- Carries an annular piston's push out to two rollers, one in the heel of each gripper finger.
- Datum: the piston's flat front face and its axis.
- Seat: 15.3 mm across, with an 11 mm collar through the middle.
- Rollers: 5.5 mm across, 4.4 mm long. They touch 4.5 mm ahead of the seat, and the contact wanders from 12.5 to 13.4 mm off the axis.
- Obstacle: between 4.7 and 8 mm off the axis, the fingers' arms come back to 3.9 mm ahead of the seat.
- Room: a slot 8.1 mm wide and 34 mm long, with a 17 mm round opening at its centre. The slot must also stop the piston from turning.
- 41 N at each roller, plus hard shocks at the end of opening; 180 cycles a minute.
- 4,000 a year.

Contact lies 4.5 mm ahead of the seat, but the arms come back to 3.9 mm, so a flat plate on a longer piston would hit them. The centre stays low and two wings step forward 3.3 mm.

That is a stamping: 1.2 mm 16MnCr5, blanked and bent, case-hardened for the rollers, ground on the wings and nickel plated.

The bends start 7.5 mm from the axis, and the wings are flat again from 12.3 mm, just inside the contact's nearest point. They end at 15 mm. At 7.6 mm wide they slide in the slot and keep the piston from turning.

In steady work, 41 N at 5.9 mm from the bend gives 244 N mm on 1.82 mm³, or 134 MPa. Opening shocks are estimated at 600 to 830 MPa, near the limit of about 860, so a life test with heavy jaws must settle it.

CAD program (OpenSCAD, mm):

```openscad
// Thrust plate. A disc with two raised wings that reach out under the side rollers.

$fn = 96;

PLATE_T = 1.2;
PLATE_W = 7.6;
PLATE_SPAN = 30;
PLATE_R = 0.6;
PLATE_D = 15.5;
PLATE_HOLE = 11.15;
JOG_FROM = 7.5;
JOG = 3.3;
JOG_ANGLE = 55;
JOG_R = 1.8;

eps = 0.01;
bend_steps = 16;

mid = JOG_R + PLATE_T / 2;
knee = JOG_FROM + mid * tan(JOG_ANGLE / 2);
crest = knee + JOG / tan(JOG_ANGLE);
crest_end = crest + mid * tan(JOG_ANGLE / 2);

// One face of the wing, at height s from the middle of the sheet
function wing(s) = concat(
    [for (i = [0 : bend_steps])
        let (a = JOG_ANGLE * i / bend_steps)
        [JOG_FROM + (mid - s) * sin(a),
         PLATE_T / 2 + mid - (mid - s) * cos(a)]],
    [for (i = [bend_steps : -1 : 0])
        let (a = JOG_ANGLE * i / bend_steps)
        [crest_end - (mid + s) * sin(a),
         JOG + PLATE_T / 2 - mid + (mid + s) * cos(a)]],
    [[PLATE_SPAN, JOG + PLATE_T / 2 + s]]
);

function reverse(pts) = [for (i = [len(pts) - 1 : -1 : 0]) pts[i]];

module plate_outline(span) {
    difference() {
        // Round the inner corners where the wings meet the disc
        offset(r = -PLATE_R) offset(delta = PLATE_R) union() {
            offset(r = PLATE_R)
                square([PLATE_W - 2 * PLATE_R, span - 2 * PLATE_R], center = true);
            circle(d = PLATE_D);
        }
        circle(d = PLATE_HOLE);
    }
}

module bent_sheet() {
    right = concat(wing(-PLATE_T / 2), reverse(wing(PLATE_T / 2)));
    left = [for (p = reverse(right)) [-p[0], p[1]]];
    rotate([90, 0, 90])
        linear_extrude(height = 2 * PLATE_D, center = true)
            polygon(concat(right, left));
}

intersection() {
    bent_sheet();
    translate([0, 0, -eps])
        linear_extrude(height = JOG + PLATE_T + 2 * eps)
            plate_outline(PLATE_SPAN);
}
```
